Please design the cap that closes the big end of a pump's connecting rod around its crankpin. The joint runs through the crankpin's centre, which is the datum. The pin is 35.95 mm in diameter and 27 mm wide. On its side of the joint the rod has a raised step, 56.94 mm long and 2.5 mm high, and two M6 threads, 15 mm deep, at ±24 mm.

The rod pushes the plunger directly, so the cap only pulls it back, with about 0.3 kN at 950 rpm. The bore must be round across the joint, and still be round after a service. Lubrication is splash oil. Keep within 36 mm of the pin's centre. Each pump has three, so 24,000 a year.

With only 0.3 kN to carry, strength settles little here; roundness across the joint does. The cap is die cast in A380 and runs directly on the crankpin.

Two lips, 56.95 mm apart and 2 mm high, close over the rod's step with 0.01 mm of play. They end 0.5 mm short of the step's foot, so the flat faces meet first. The cap is screwed to its rod and the two are bored together to 36 mm, so each cap must go back on its own rod.

The lips fit this closely for the sake of the bore after a service. Lips 57 mm apart would let the cap go back up to 0.06 mm to one side, and the bore has only 0.05 mm of play on the pin. Before boring, each cap is paired with a rod on which its lips have 0.02 mm of play at most. A refitted cap then sits no more than 0.02 mm to one side, which leaves the pin 0.03 mm. The cap's shape doesn't show its rod or which way round it goes, so each pair is stamped with its own number before it is bored, on the end of one of the cap's lugs and on the rod right beside it.

The ring has a 5 mm wall and is 25 mm wide at the joint, narrowing slightly for draft. Lugs 15 mm high carry 6.4 mm holes; the lips locate the cap, so the screws needn't. An M6 × 30 screw with a lock washer then grips 13 mm of the rod. A 4 mm hole in the crown lets oil in, and pockets at the joint relieve the bore.

The part in CadQuery (millimetres):

```python
"""Rod cap."""

from math import radians, tan
import cadquery as cq

DRAFT = 1.5
STOCK = 0.5
LEAN = tan(radians(DRAFT))
CRANK_D = 36
ROD_L, ROD_W, RING_R, EYE_R, LUG_L, LUG_W, LUG_Y, ROD_SCREW_Y, CAP_HOLE = 52, 25, 23, 10, 15, 12, 31.5, 24, 6.4
REGISTER_W = 56.95  # the rod's step is 56.94; pair them for 0.02 of play at most
REGISTER_H = 2.5
BIG_OIL_HOLE = 4


def big_end_casting():
    """Half a big end on x > 0, with the cap's lips; the die opens along x."""
    tip, half = ROD_L + EYE_R + 1, ROD_W / 2
    end = half - tip * LEAN
    ring = cq.Workplane("XY").center(-STOCK, 0).circle(RING_R + STOCK).extrude(ROD_W, both=True)
    flanks = (
        cq.Workplane("XZ")
        .polyline([(-STOCK, -half), (tip, -end), (tip, end), (-STOCK, half)])
        .close()
        .extrude(LUG_Y, both=True)
    )
    outline = cq.Sketch().rect(2 * LUG_Y, LUG_W + 0.6).vertices().fillet(3)
    split = cq.Workplane("YZ", origin=(-STOCK, 0, 0))
    lugs = split.placeSketch(outline).extrude(LUG_L + STOCK, taper=DRAFT)
    lips = split.placeSketch(outline).extrude(2 * STOCK - REGISTER_H)
    # oil pockets relieve the bore at the split
    pockets = (
        cq.Workplane("XY")
        .polyline([
            (-1, -CRANK_D / 2 - 1),
            (4, -CRANK_D / 2 + 1.2),
            (4, CRANK_D / 2 - 1.2),
            (-1, CRANK_D / 2 + 1),
        ])
        .close()
        .extrude(ROD_W, both=True)
    )
    return ring.intersect(flanks).union(lugs).union(lips).cut(pockets)


register = cq.Workplane("XY").box(10, REGISTER_W, 2 * ROD_W, centered=(False, True, True)).translate((-10, 0, 0))
# rod and cap are stamped with the pair's number at one lug's end, then bored together
bore = cq.Workplane("XY").circle(CRANK_D / 2).extrude(ROD_W, both=True)
screw_holes = (
    cq.Workplane("YZ")
    .pushPoints([(-ROD_SCREW_Y, 0), (ROD_SCREW_Y, 0)])
    .circle(CAP_HOLE / 2)
    .extrude(2 * RING_R, both=True)
)
oil_hole = cq.Workplane("YZ").circle(BIG_OIL_HOLE / 2).extrude(2 * RING_R, both=True)

result = big_end_casting().cut(register).cut(bore).cut(screw_holes).cut(oil_hole)
```
